- Closes the back of a sheet-steel connector box on an industrial robot and holds the three sockets for the cabinet's cables.
- Datum: midpoint of the box's four M5 clinch nuts, which sit at (±89, ±82) mm.
- Box opening behind the plate: from −79 to +81 across, ±76 up and down. The plate must cover it.
- Sockets stand upright at 54, 0 and −54 mm across, all at height 0. Each needs a cut-out 35 mm wide, 112 high for the first and 86 for the others.
- Socket screws: M4 × 10 through a 5 mm flange, ±16 mm across; ±65 mm in height for the first socket, ±51.5 for the others. Nobody can hold a nut behind them once the plate is on.
- Plugs are pushed in and pulled out by hand, in a dusty plant at 0 to 45 °C.
- The sockets at 54 and 0 mm carry 400 V for the motors. The box is earthed by a lug inside it.
- Yearly need: 300.

This is a flat plate with accurate openings, so I cut it by laser from DC01 sheet. No press tool is needed, and a change of socket costs only a new cutting file.

Thickness follows from the M4 screws. With no way to hold nuts, they thread into the plate itself. A 10 mm screw through a 5 mm flange leaves 5 mm, so a 4 mm plate uses its full thickness, 5.7 turns at 0.7 mm pitch. A 3 mm sheet would give only 4.3 turns.

The outline is 198 × 182 mm with 6 mm corners. It overlaps the opening by at least 15 mm on every side and leaves about 6 mm of metal outside the four 5.5 mm screw holes. Between neighbouring cut-outs stands a 19 mm strip, which supports the sockets when a plug is pushed home. The cut-outs have 3 mm corner radii.

After tapping, the plate is powder-coated against rust, with the threads masked. That coat alone leaves the plate without a sure earth, though two of its sockets carry 400 V. So a ring 12 mm across is masked too, round the M5 hole at (−89, −82) mm, on the outside. A toothed lock washer 10 mm across under that screw's head earths the plate through the clinch nut and the box. This screw goes in without threadlocker, which could insulate its thread, and a smear of sealant round the washer then keeps rust off the bare ring.

Two flat sheets screwed together at four corners don't keep dust out. A bead of silicone sealant round the opening, inside the four M5 screws, closes that joint when the plate goes on. It is a neutral-cure silicone, because the acid kind corrodes steel and contacts.

The model, in build123d:

```python
"""Connector plate. y runs across and z up; the brief's datum lies at y = -169, z = 124. The back bears on the box at x = -430, and the outside looks toward -x."""

from math import acos, atan2, cos, degrees, hypot, pi, radians, sin, tan
from typing import NamedTuple
from build123d import *

LEAD_IN = 0.5
PITCH = {3: 0.5, 4: 0.7, 5: 0.8, 6: 1, 8: 1.25, 10: 1.5, 12: 1.75, 16: 2, 24: 1.5}  # M24 is the fine thread of a panel socket
TAP_DRILL = {3: 2.5, 4: 3.3, 5: 4.2, 6: 5, 8: 6.8, 10: 8.5, 12: 10.2, 16: 14, 24: 22.5}
CLEARANCE = {3: 3.4, 4: 4.5, 5: 5.5, 6: 6.6, 8: 9, 10: 11, 12: 13.5, 16: 17.5, 20: 22}
HEAD = {3: (5.5, 2.5), 4: (7, 3), 5: (8.5, 4), 6: (10, 5), 8: (13, 6), 10: (16, 8), 12: (18, 10), 16: (24, 14)}  # ISO 4762: head, key
SUNK_HEAD = 2.24  # ISO 10642: the head is so many diameters across
RING_LEAD = (1.2, 30)  # lead-in of a seat that an O-ring enters: width and angle
WAY = {"+X": Vector(1, 0, 0), "-X": Vector(-1, 0, 0), "+Y": Vector(0, 1, 0), "-Y": Vector(0, -1, 0), "+Z": Vector(0, 0, 1), "-Z": Vector(0, 0, -1)}


def polar(r, angle, at=(0, 0)):
    return at[0] + r * cos(radians(angle)), at[1] + r * sin(radians(angle))


def grid(firsts, seconds):
    return [(a, b) for a in firsts for b in seconds]


def point(side, level, spot=(0, 0)):
    """A spot is (y, z) on a face that looks along X, (x, z) along Y and (x, y) along Z."""
    a, b = spot
    return Vector({"X": (level, a, b), "Y": (a, level, b), "Z": (a, b, level)}[side[1]])


def facing(side, level, spot=(0, 0), turn=0):
    """The place on that spot whose z points to that side."""
    return Plane(point(side, level, spot), x_dir=(0, 1, 0) if side[1] == "X" else (1, 0, 0), z_dir=WAY[side]).location * Rot(0, 0, turn)


def rounded(*corners):
    """The circles that round the corners (a, b, radius) of an anticlockwise polygon; hollow corners get a negative radius."""
    circles = []
    for k, (a, b, r) in enumerate(corners):
        back, on = ((Vector(*c[:2]) - Vector(a, b)).normalized() for c in (corners[k - 1], corners[(k + 1) % len(corners)]))
        centre = Vector(a, b) + (back + on) * (r / abs(back.cross(on).Z))
        circles.append((centre.X, centre.Y, r if on.cross(back).Z > 0 else -r))
    return circles


def oblong(a0, a1, b0, b1, r):
    return rounded((a0, b0, r), (a1, b0, r), (a1, b1, r), (a0, b1, r))


def arcs(circles, grow=0):
    """Start, middle and end of each arc of the line that is wrapped anticlockwise round the circles."""
    normals = [atan2(q[1] - p[1], q[0] - p[0]) - acos((p[2] - q[2]) / hypot(q[0] - p[0], q[1] - p[1])) for p, q in zip(circles, circles[1:] + circles[:1])]
    out = []
    for k, (a, b, r) in enumerate(circles):
        sweep = (normals[k] - normals[k - 1]) % (2 * pi) - 2 * pi * (r < 0)
        out.append([polar(r + grow, degrees(normals[k - 1] + sweep * t), (a, b)) for t in (0, 0.5, 1)])
    return out


def sketch(circles, axis, level, grow=0):
    """That outline as a face across the axis."""
    bows = [[point("+" + axis, level, p) for p in arc] for arc in arcs(circles, grow)]
    edges = []
    for bow, following in zip(bows, bows[1:] + bows[:1]):
        if (bow[0] - bow[1]).length > 1e-6:
            edges.append(Edge.make_three_point_arc(*bow))
        edges.append(Edge.make_line(bow[2], following[0]))
    return Face(Wire(edges))


def prism(circles, axis, start, end, draft=0, edge=0, both=False):
    """The outline drawn from start to end, narrowing by the draft, with the far edge (or both) rounded."""
    if draft:
        solid = Solid.make_loft([sketch(circles, axis, level, -abs(level - start) * tan(radians(draft))).outer_wire() for level in (start, end)], ruled=True)
    else:
        solid = Solid.extrude(sketch(circles, axis, start), WAY["+" + axis] * (end - start))
    if edge:
        ends = solid.edges().group_by(getattr(Axis, axis))[:: 1 if end > start else -1]
        solid = solid.fillet(edge, list(ends[-1]) + list(ends[0]) * both)
    return solid


def turned(profile, place=Location()):
    """Revolves (diameter, z) corners about the place's z axis; a third number rounds that corner."""
    if any(len(p) > 2 for p in profile):
        section = sketch(rounded(*[(p[0] / 2, p[1], p[2] if len(p) > 2 else 0) for p in profile]), "Y", 0)
    else:
        section = Face(Wire.make_polygon([(d / 2, 0, z) for d, z in profile]))
    return place * Solid.revolve(section, 360, Axis.Z)


class Cut(NamedTuple):
    """One machined feature on the face that looks to side, repeated on its spots."""
    kind: str
    side: str
    level: float
    spots: list
    d: float = 0
    depth: float = 0
    cored: float = 0  # the hole that is there before
    size: int = 0  # the screw
    sink: float = 0  # depth of its counterbore
    outline: list = None
    pitch: float = 0
    deep: float = 0  # how deep the tap drill goes from the face, if that is set apart from the thread
    sealed: bool = False  # an O-ring enters it
    frame: Location = Location()  # for a hole that lies along no axis


def lead_of(cut):
    """Width and depth of the lead-in."""
    width, angle = RING_LEAD if cut.sealed else (LEAD_IN, 45)
    return width, width / tan(radians(angle))


def drilled(side, level, spots, d, depth):
    return Cut("drilled", side, level, spots, d, depth)


def passing(side, level, spots, size, depth, sink=0):
    """Clearance holes for a screw, counterbored if sink is given."""
    return Cut("drilled", side, level, spots, CLEARANCE[size], depth, size=size, sink=sink)


def mouth(cut, spot=None):
    return cut.frame * facing(cut.side, cut.level, spot or cut.spots[0])


def tap_drill(cut):
    return TAP_DRILL[cut.size] if cut.pitch == PITCH[cut.size] else cut.size - cut.pitch


def sink_d(size):
    return HEAD[size][0] + 1


def drill_depth(cut):
    return cut.deep or cut.depth + (2.5 * cut.pitch if cut.kind == "tapped" else 1 if cut.kind == "reamed" else 0)


def room(cut):
    """The solids that a feature takes away."""
    sign, axis = (1 if cut.side[0] == "+" else -1), cut.side[1]
    if cut.outline:
        return [prism(cut.outline, axis, cut.level, cut.level + sign * cut.depth * (1 if cut.kind == "flat" else -1))]
    wall = [(cut.d, -cut.depth), (cut.d, 0)]
    if cut.kind == "faced":
        wall = [(cut.d, 0), (cut.d, cut.depth)]
    elif cut.kind in ("seat", "reamed"):
        width, depth = lead_of(cut)
        wall = [(cut.d, -cut.depth), (cut.d, -depth), (cut.d + 2 * width, 0)]
    elif cut.kind == "tapped":
        wall = [(tap_drill(cut), -drill_depth(cut)), (tap_drill(cut), -cut.depth)] + wall
    elif cut.kind == "countersunk":
        wall = [wall[0], (cut.d, (cut.d - SUNK_HEAD * cut.size) / 2), (SUNK_HEAD * cut.size, 0)]
    elif cut.sink:
        wall = [wall[0], (cut.d, -cut.sink), (sink_d(cut.size), -cut.sink), (sink_d(cut.size), 0)]
    tool = turned([(0, wall[0][1]), *wall, (0, wall[-1][1])])
    return [mouth(cut, spot) * tool for spot in cut.spots]


def machine(cuts):
    for cut in cuts:
        add(room(cut), mode=Mode.SUBTRACT)


TUNNEL_END = -310
PLATE_SHEET = 4
BOX_DEPTH = 120
BOX_BACK = TUNNEL_END - BOX_DEPTH
PLATE_SIZE = (-268, -70, 33, 215)
PLATE_SCREWS = grid((-258, -80), (42, 206))


class Socket(NamedTuple):
    """A bulkhead housing of size 24 B or 16 B with its insert: where it stands, the length of its cut-out, the pitch of its screws, and its pins"""
    spot: tuple
    cutout: float
    pitch: float
    columns: int
    rows: int
    pin: float


SOCKET_CUTOUT, SOCKET_PITCH = 35, 32  # across, for all sizes
SOCKETS = {"Harness socket": Socket((-115, 124), 112, 130, 2, 5, 6), "Wrist power socket": Socket((-169, 124), 86, 103, 3, 7, 4), "Signal socket": Socket((-223, 124), 86, 103, 6, 12, 1.6)}


def socket_holes(s):
    return passing("+Z", 5, grid((-SOCKET_PITCH / 2, SOCKET_PITCH / 2), (-s.pitch / 2, s.pitch / 2)), 4, 5)


SOCKET_SCREWS = [(s.spot[0] + a, s.spot[1] + b) for s in SOCKETS.values() for a, b in socket_holes(s).spots]
PLATE_HOLES = passing("-X", BOX_BACK - PLATE_SHEET, PLATE_SCREWS, 5, PLATE_SHEET)  # round the first, a ring 12 across stays bare on the outside for the earthing washer


def socket_window(s):
    return oblong(s.spot[0] - SOCKET_CUTOUT / 2, s.spot[0] + SOCKET_CUTOUT / 2, s.spot[1] - s.cutout / 2, s.spot[1] + s.cutout / 2, 3)


with BuildPart() as plate:
    add(prism(oblong(*PLATE_SIZE, 6), "X", BOX_BACK, BOX_BACK - PLATE_SHEET))
    add([prism(socket_window(s), "X", BOX_BACK, BOX_BACK - PLATE_SHEET) for s in SOCKETS.values()], mode=Mode.SUBTRACT)
    machine([PLATE_HOLES, drilled("-X", BOX_BACK - PLATE_SHEET, SOCKET_SCREWS, 4, PLATE_SHEET)])

result = plate.part
```
